Thirty suction cups lift a carton by its top. Your part carries them and shares out the vacuum.

Datum: its top face, in the middle. The cups, 47 mm across with G1/8 stems, hang below in six columns 48 mm apart (x) and five rows 105 mm apart (y). Each column is a chamber of its own, fed by its own tube. The G1/8 inlets on top lie, from left to right, at y = 60, 20, 130, −190, −150 and −30.

A mounting plate is screwed on top with four M6 at (±48, ±44), the vacuum manifold with two M6 at (±48, −88). Both ends are closed by gasketed plates with four M4 screws, at x ±48 and ±142, 18 mm below the top.

Load: 300 N downward, vacuum up to 0.6 bar. The carton is 315 × 630 mm; stay within it. Every gram costs payload. 200 a year.

Six separate channels along the cup columns are the same section from end to end, so they come straight out of an extrusion die. Milling them from plate would need a sealed lid.

The profile is 294 × 36 mm in 6063-T6, cut to 460 mm, with 2.5 mm webs and 3 mm skins. Under 0.6 bar a skin 45.5 mm wide bends at only about 7 MPa. The body weighs about 3.9 kg.

Three millimetres is too thin for G1/8. A rib, 14 mm wide, runs along each channel, top and bottom, and makes 5 mm there: five and a half turns of thread.

No screw may open a channel. The M6 threads therefore end blind in bosses, 12 wide and 17 deep, on the webs at ±48. The M4 threads run lengthwise into round thickenings at mid-height, in the same webs and the outer walls.

After sawing, the ports and threads are drilled and tapped, then the body is anodised with the threads masked.

CAD program (CadQuery, mm):

```python
"""Gripper body."""

import cadquery as cq

PITCH = {2: 0.4, 3: 0.5, 4: 0.7, 5: 0.8, 6: 1, 8: 1.25, 10: 1.5, 12: 1.75}
G18 = 9.728
SPACER_BOLTS = (96, 88)
PAD_W = 294
PAD_L = 460
PAD_H = 36
PAD_WEB = 2.5
PAD_SKIN = 3
PAD_RIB = (14, 5)
PAD_BOSS = (12, 17)
PAD_PORTS = (-142, -48, 48, 142)  # screw ports along the profile
CUP_PITCH = 48
CUP_COLUMNS = 6
CUP_ROWS = 5
ROW_PITCH = 105
FEED_Y = (60, 20, 130, -190, -150, -30)  # where each chamber's tube enters
MANIFOLD_Y = -88
MANIFOLD_FOOT = SPACER_BOLTS[0]
TOP = cq.Plane((0, 0, 0), (1, 0, 0), (0, 0, 1))
BOTTOM = cq.Plane((0, 0, -PAD_H), (1, 0, 0), (0, 0, -1))


def drill(body, plane, points, diameter, depth):
    return body.copyWorkplane(cq.Workplane(plane)).pushPoints(points).hole(diameter, depth)


def tap(body, plane, points, m, depth):
    """A blind thread, drilled three pitches deeper."""
    body = drill(body, plane, points, m, depth)
    return drill(body, plane, points, m - PITCH[m], depth + 3 * PITCH[m])


def corners_of(width, length):
    return [(x * width / 2, y * length / 2) for x in (-1, 1) for y in (-1, 1)]


def rounded_bars(width, height, radius, points):
    """Bars along the whole profile, centred on points of its section."""
    return (
        cq.Workplane("XZ")
        .pushPoints(points)
        .rect(width, height)
        .extrude(PAD_L / 2, both=True)
        .edges("|Y")
        .fillet(radius)
    )


CHAMBERS = [(k - (CUP_COLUMNS - 1) / 2) * CUP_PITCH for k in range(CUP_COLUMNS)]
CUPS = [(x, (k - (CUP_ROWS - 1) / 2) * ROW_PITCH) for x in CHAMBERS for k in range(CUP_ROWS)]
FEEDS = list(zip(CHAMBERS, FEED_Y))
MANIFOLD_BOLTS = [(x * MANIFOLD_FOOT / 2, MANIFOLD_Y) for x in (-1, 1)]


def pad_profile():
    """Six vacuum chambers, ribbed for their ports. All screws end blind in the webs and the outer walls, so that none opens a chamber"""
    chambers = [(x, -PAD_H / 2) for x in CHAMBERS]
    ribs = [(x, z) for x in CHAMBERS for z in (-PAD_RIB[1] / 2, PAD_RIB[1] / 2 - PAD_H)]
    bosses = [(side * SPACER_BOLTS[0] / 2, -PAD_BOSS[1] / 2) for side in (-1, 1)]
    ports = (
        cq.Workplane("XZ")
        .pushPoints([(x, -PAD_H / 2) for x in PAD_PORTS])
        .circle(4.5)
        .extrude(PAD_L / 2, both=True)
    )
    return (
        rounded_bars(PAD_W, PAD_H, 1, [(0, -PAD_H / 2)])
        .cut(rounded_bars(CUP_PITCH - PAD_WEB, PAD_H - 2 * PAD_SKIN, 2, chambers))
        .union(rounded_bars(*PAD_RIB, 1, ribs))
        .union(rounded_bars(*PAD_BOSS, 2, bosses))
        .union(ports)
    )


def pad_end(y):
    """Across the profile's ports, at the end that lies at y."""
    return cq.Plane((0, y, -PAD_H / 2), (1, 0, 0), (0, y, 0))


pad = pad_profile()
pad = drill(pad, BOTTOM, CUPS, G18, PAD_RIB[1] + 1)
pad = drill(pad, TOP, FEEDS, G18, PAD_RIB[1] + 1)
pad = tap(pad, TOP, corners_of(*SPACER_BOLTS) + MANIFOLD_BOLTS, 6, 12)
for end in (PAD_L / 2, -PAD_L / 2):
    pad = tap(pad, pad_end(end), [(x, 0) for x in PAD_PORTS], 4, 12)

result = pad
```
